- Backs the 1.2 mm sheet ear of a server rail, behind the rack post, and gives a captive thumb screw its thread.
- Datum: the thumb screw's axis, M5, through the middle of the ear.
- Two pegs with round 7 mm shanks pass through ear and plate, 15.875 mm either side of that axis. Each is set over the plate's back and pulls on it with up to 3 kN when its rack screw is tight.
- The ear is 43.5 mm wide, but from 5.45 mm on the rail's side of the axis it is only a neck, 27 mm wide. Its flat back runs from 6.65 mm on the rail's side of the axis to 7.95 mm on the other.
- The thumb screw's tip reaches 3.6 mm or more behind the ear.
- Tightened by hand, many times over the years, in a dry room. Only front ears get a thumb screw; rear ears take the same plate.
- 400,000 a year.

The ear alone is 1.2 mm thick, one and a half turns of an M5 thread. The plate is 2 mm thick and has a collar drawn 1.5 mm out of its back, so the thread is 3.5 mm long, over four turns, without a separate nut.

The outline follows the ear: 43.5 mm wide and 14.5 mm high, with 2 mm corners. On the rail's side it stops 6.55 mm from the axis, 0.1 mm short of where the ear starts to bend, so that it lies flat. On both sides of the neck it stands 1.1 mm past the ear's edge, where it touches nothing.

The peg holes are 7.1 mm and round, which leaves at least 2.3 mm of metal to the edge. That is more than the plate's thickness, so the holes can be pierced cleanly.

DC01 draws and taps easily. The holes are pierced and the collar is tapped in the die, then the plate is blanked, tumbled and zinc plated.

The model, in CadQuery:

```python
"""Nut plate. Lies behind an ear; its drawn collar is tapped M5."""

import cadquery as cq

M5 = 5
RACK_PITCH = 15.875
RACK_Z = (465.1 - 435) / 2
EAR_W = 43.5
EAR_TOP = 23
EAR_R = 2
RIVET_PLAY = 0.1
PEG_D = 7
PEG_HOLE = PEG_D + RIVET_PLAY
NUT_T, NUT_COLLAR_H, NUT_Z = 2, 1.5, 8.5  # plate behind the ear, whose M5 thread takes the thumb screw

collar = cq.Workplane("XY").circle((M5 + NUT_T) / 2).extrude(NUT_T + NUT_COLLAR_H)

plate = (
    cq.Workplane("XY", origin=(NUT_Z - RACK_Z, 0, 0))
    .box(EAR_TOP - NUT_Z, EAR_W, NUT_T, centered=(False, True, False))
    .edges("|Z")
    .fillet(EAR_R)
    .union(collar)
    .faces(">Z")
    .workplane(origin=(0, 0, 0))
    .hole(M5)
    .faces(">Z")
    .workplane(origin=(0, 0, 0))
    .pushPoints([(0, -RACK_PITCH), (0, RACK_PITCH)])
    .hole(PEG_HOLE)
)

result = plate
```
